Two of these, facing each other, lock a paper clamp on its posts by friction. Measure x along the clamp from its middle, and y from its centre line.

The posts are 4 mm thick, on the centre line at x = ±40. A slider carries a cam for each piece: 6 mm long, inner face at y = 4.25. With the cam at x = 18 the piece must let the posts slide; with the cam at x = 0 it must grip.

Together the pair must hold at least 5 N along the posts, at a friction of 0.15. The space for each is 128.8 mm long and 2.25 mm high, and ends at y = 7.4. Paper lies just below, so it must not rust. 2,000,000 a year.

The piece is a beam that rests on both posts and is pushed in at its middle. I form it from 2 mm stainless 301 spring wire, which needs no plating and fits the 2.25 mm height. At 128 mm long it has 0.8 mm of end room.

A hump in the middle does the switching. It starts at x = ±16, so that the released cam, which ends at x = 15, clears it by 0.1 mm. Its crest stands 2.25 mm out from the arms. The cam climbs a slope of about 8° and rests on top. The bends have a 6 mm radius.

The program draws the free shape, which is what the wire former needs: both arms in one line, resting on the posts, and the crest 2.25 mm out from them. Formed nearly to the shape it has when locked, the wire would bow only 0.3 mm and the pair would hold little more than 1 N of the 5 N needed.

Locked, the posts and the cam leave the crest only 0.25 mm out, so the wire bows 2 mm over the 80 mm between posts. That takes 28 N, so 14 N at each post. Four contacts hold 4 × 14 × 0.15 = 8.4 N. The bending stress is 14 × 40/0.785 = 713 MPa, which suits spring wire but not soft wire.

CAD program (CadQuery, mm):

```python
"""Grip rod, drawn free, as it is formed. The cam bows it when locked."""

import math

import cadquery as cq

WIRE = 4  # the posts
ROD, ROD_L, BOW = 2, 128, 2  # the cam pushes the crest in by BOW
HUMP_X, HUMP_R, ROUNDING = 16, 6, 0.062  # the bend at the crest falls this far short of its corner
CAM_Y = 4.25
HUMP_Y = CAM_Y - ROD / 2 + BOW + ROUNDING
ROD_HALF = [cq.Vector(x, (WIRE + ROD) / 2) for x in (ROD_L / 2, HUMP_X)]  # the arms lie in one line
ROD_LINE = [*ROD_HALF, cq.Vector(0, HUMP_Y), *[cq.Vector(-p.x, p.y) for p in ROD_HALF[::-1]]]

# straight runs joined by tangent arcs of HUMP_R
path = cq.Workplane("XY").moveTo(ROD_LINE[0].x, ROD_LINE[0].y)
for before, corner, after in zip(ROD_LINE, ROD_LINE[1:], ROD_LINE[2:]):
    d_in = (corner - before).normalized()
    d_out = (after - corner).normalized()
    setback = HUMP_R * math.tan(d_in.getAngle(d_out) / 2)
    start = corner - d_in * setback
    end = corner + d_out * setback
    path = path.lineTo(start.x, start.y).tangentArcPoint((end.x, end.y), relative=False)
path = path.lineTo(ROD_LINE[-1].x, ROD_LINE[-1].y).wire()

result = (
    cq.Workplane(cq.Plane(origin=ROD_LINE[0], xDir=(0, 0, 1), normal=ROD_LINE[1] - ROD_LINE[0]))
    .circle(ROD / 2)
    .sweep(path)
)
```
